Inside a serving robot's head, one frame has to hold the face, a camera and a microphone board, and give the roof its seat. From the floor under the middle of the axle, with the front at -y, two uprights offer M4 threads in their front faces, y = -129, at x = ±117, z = 912 and 934; the face's bosses end at y = -131, x = ±120, z = 957 and 979. Between the uprights a lower camera's tongue, 68 mm wide, stands at y = -131 to -129 up to z = 936, where it leans forward. Two stays carry the frame at z = 1078, with M4 threads at x = ±112, y = 4 and 36, and roof screws pass at x = ±112, y = -14 and 52, up into bosses that end at z = 1080. The face leans back 45 degrees through y = -112, z = 1036, with a screen reaching 10 mm behind it; camera and board centre on y = 55, the camera with M3 threads at x = ±10 and the board with three holes on a 48 mm circle, one of them straight behind the centre; a stop button's body comes down at (76, 15), and cables must get through. Lifting forces go into the stays; it is dry there, and 3,000 are needed a year.

The fixing points lie on an upright plane and a level one, with a leaning screen between them. One sheet bent twice by 45 degrees joins all three: it rises at the uprights, runs parallel to the face about 17 mm behind it, and ends in a shelf with its top at z = 1080. The screen's back and its plug stay clear.

Since the stays take the lifting forces, 2 mm of 5052-H32 is enough, laser cut, bent and anodised. The sheet is 256 mm wide so that it reaches all the side fixings.

Most of the middle is open. A notch in the foot and a window of 190 x 76 mm in the slope let cables and the screen's plug through. The notch, 170 mm wide and open up to z = 976, also clears the lower camera's tongue. The shelf has another opening of 104 x 46 mm for cables and a 30 mm hole round the stop button. Holes for three standoffs lie round the camera's two screws, so the microphone board can stand above the shelf with the camera in its centre.

The model, in CadQuery:

```python
"""Head bracket. Rises behind the face and ends in a shelf under the roof."""

import math
import cadquery as cq

SIDES = (-1, 1)
CLEAR = {3: 3.4, 3.5: 3.9, 4: 4.5, 5: 5.5, 6: 6.6}  # clearance holes
STANDOFF_HOLE = 4.2
SEAM = 15  # the widest line, where front and rear shells meet
ROOF_FALL = 0.07
FACE = cq.Plane((0, -112, 1036), (1, 0, 0), (0, -1, 1))  # the head's face, leaning back 45 degrees
ROOF = cq.Plane((0, SEAM, 1102), (1, 0, 0), (0, ROOF_FALL, 1))
TOP_CAMERA_V = 40
STOP_AT = (76, 0)
LIGHT = 2
UPRIGHT_X = (100, 130)
UPRIGHT_Y = (-129, -105)
FRONT_TAP_X = 117
HEAD_SCREW_ZS = (912, 934)
SHEET_Y = UPRIGHT_Y[0] - LIGHT  # front face of the bracket's upright part
HEAD_SHELF = 1080
STAY_SCREW_X = 112


def pairs(*spots):
    """Each spot and its mirror image across the middle."""
    return [(side * x, *rest) for x, *rest in spots for side in SIDES]


MIC_HOLES = [(24 * math.cos(math.radians(a)), 24 * math.sin(math.radians(a))) for a in (90, 210, 330)]
TOP_CAMERA_Y = ROOF.toWorldCoords((0, TOP_CAMERA_V, 0)).y
HEAD_STANDOFFS = [(x, TOP_CAMERA_Y + y) for x, y in MIC_HOLES]
TOP_CAMERA_HOLES = pairs((10, TOP_CAMERA_Y))
COVER_BOSSES, SHELF_HOLES = (pairs(*((STAY_SCREW_X, y) for y in ys)) for ys in ((-14, 52), (4, 36)))
HEAD_BOSSES = pairs((120, 957), (120, 979))


def level(z):
    return cq.Workplane("XY", origin=(0, 0, z))


def facing(y):
    """An upright plane that looks forward: its spots are (x, z)."""
    return cq.Workplane("XZ", origin=(0, y, 0))


def window(plane, spot, width, height, radius):
    """A cutter for a rounded opening through the sheet, centred at spot in that plane."""
    outline = cq.Sketch().rect(width, height).vertices().fillet(radius)
    return plane.center(*spot).placeSketch(outline).extrude(LIGHT, both=True)


y, foot, knee, shelf = SHEET_Y + LIGHT / 2, HEAD_SCREW_ZS[0] - 9, 992, HEAD_SHELF - LIGHT / 2
slope = cq.Workplane(cq.Plane((0, y, knee), (1, 0, 0), FACE.zDir))

# The section of the bent sheet: the inner radius is one thickness
t = LIGHT / 2
miter = t * math.tan(math.radians(22.5))
bend_y = y + shelf - knee
outer = [(y - t, knee + miter), (bend_y - miter, shelf + t)]
inner = [(y + t, knee - miter), (bend_y + miter, shelf - t)]
bracket = (
    cq.Workplane("YZ")
    .polyline([(y - t, foot), *outer, (90, shelf + t), (90, shelf - t), *inner[::-1], (y + t, foot)])
    .close()
    .extrude(UPRIGHT_X[1] - 2, both=True)
)
for corners, radius in ((inner, LIGHT), (outer, 2 * LIGHT)):
    for corner in corners:
        bracket = bracket.edges("|X").edges(cq.selectors.NearestToPointSelector((0, *corner))).fillet(radius)

bracket = bracket.cut(window(facing(SHEET_Y), (0, foot), 170, 146, 10))
bracket = bracket.cut(window(slope, (0, 58), 190, 76, 15))
for side in SIDES:
    bracket = bracket.cut(
        level(HEAD_SHELF)
        .polyline([(side * UPRIGHT_X[1], 40), (side * 104, 92), (side * UPRIGHT_X[1], 92)])
        .close()
        .extrude(LIGHT, both=True)
    )
# for the stop button
bracket = bracket.cut(level(HEAD_SHELF).center(STOP_AT[0], SEAM).circle(15).extrude(LIGHT, both=True))
# for cables
bracket = bracket.cut(window(level(HEAD_SHELF), (0, -8), 104, 46, 10))

for plane, spots, d in (
    (facing(SHEET_Y), pairs(*((FRONT_TAP_X, z) for z in HEAD_SCREW_ZS)), CLEAR[4]),
    (facing(SHEET_Y), HEAD_BOSSES, CLEAR[3.5]),
    (level(HEAD_SHELF), COVER_BOSSES, CLEAR[3.5]),
    (level(HEAD_SHELF), SHELF_HOLES, CLEAR[4]),
    (level(HEAD_SHELF), HEAD_STANDOFFS, STANDOFF_HOLE),
    (level(HEAD_SHELF), TOP_CAMERA_HOLES, CLEAR[3]),
):
    bracket = bracket.copyWorkplane(plane).pushPoints(spots).hole(d, LIGHT)

result = bracket
```
